Two 6806 ball bearings (30 x 42 x 7 mm) carry the turning sleeve in the head of a soldering robot. They sit flush with the ends of a milled aluminium housing 48 mm long, whose single bore is 41.98 mm. Plates screwed to both ends lap over the outer rings, so neither bearing may stand proud. Something must hold their outer rings apart.

A spring pushes the two bearings toward each other with about 55 N, and that force has to pass from one outer ring to the other. The flat face of each outer ring runs from 39 mm to 42 mm diameter; inside that are shields and, from 33.8 mm inward, the turning inner rings. The upper bearing is pressed in last. The sleeve turns back and forth at up to 600 degrees/s, indoors and dry. Quantity: 200 a year.

What matters here is length and square ends, since a tilted end would tilt a bearing. The length is 48 - 2 x 7 = 34 mm. A general tolerance of ±0.3 mm won't do: a ring 0.3 mm too long could push the upper bearing out of the housing by as much and hold the plate off. The drawing must ask for 34 mm +0/-0.05, with the ends parallel within 0.02 mm. The housing's drawing must ask for 48 mm +0.1/-0, since ring and bearings fill up to 34 + 2 x 7 = 48 mm, and a housing milled short would leave a bearing proud just the same.

The ring bears on nearly the whole flat face of the outer rings and nothing else: 39 mm inside keeps it off the shields, and 41.9 mm outside lets it slide into the 41.98 mm bore without a press. That leaves a wall of 1.45 mm and 184 mm² of section. The 55 N preload makes only 0.3 MPa, and even 2 kN from the press, as the upper bearing lands on the ring, would make only 11 MPa, so strength decides nothing.

I choose 6061 aluminium, like the housing, so both grow alike as the head warms and the preload stays. It is turned from tube, which saves boring out a solid bar.

The model, in build123d:

```python
"""Housing spacer."""

from build123d import *

HOUSING_Z = 530
HOUSING_TOP = 578


def outline(corners):
    """A face through corners (u, v) or (u, v, radius)."""
    if sum(a[0] * b[1] - b[0] * a[1] for a, b in zip(corners, corners[1:] + corners[:1])) < 0:
        corners = corners[::-1]
    face = Face(Wire.make_polygon([c[:2] for c in corners]))
    for radius in sorted({c[2] for c in corners if len(c) > 2}):
        spots = [Vector(c[:2]) for c in corners if c[2:] == (radius,)]
        face = face.fillet_2d(radius, [v for v in face.vertices() if any((Vector(v) - s).length < 1e-6 for s in spots)])
    return face


def oblong(us, vs, radius=0):
    return [(us[i], vs[k], radius)[:3 if radius else 2] for i, k in ((0, 0), (1, 0), (1, 1), (0, 1))]


def turned(profile, mode=Mode.ADD):
    """Revolves (diameter, z) corners about z."""
    revolve(Plane.XZ * outline([(d / 2, z) for d, z in profile]), Axis.Z, mode=mode)


inside = 39
outside = 41.9
length = HOUSING_TOP - HOUSING_Z - 14

with BuildPart() as part:
    turned(oblong((inside, outside), (0, length)))

result = part.part
```
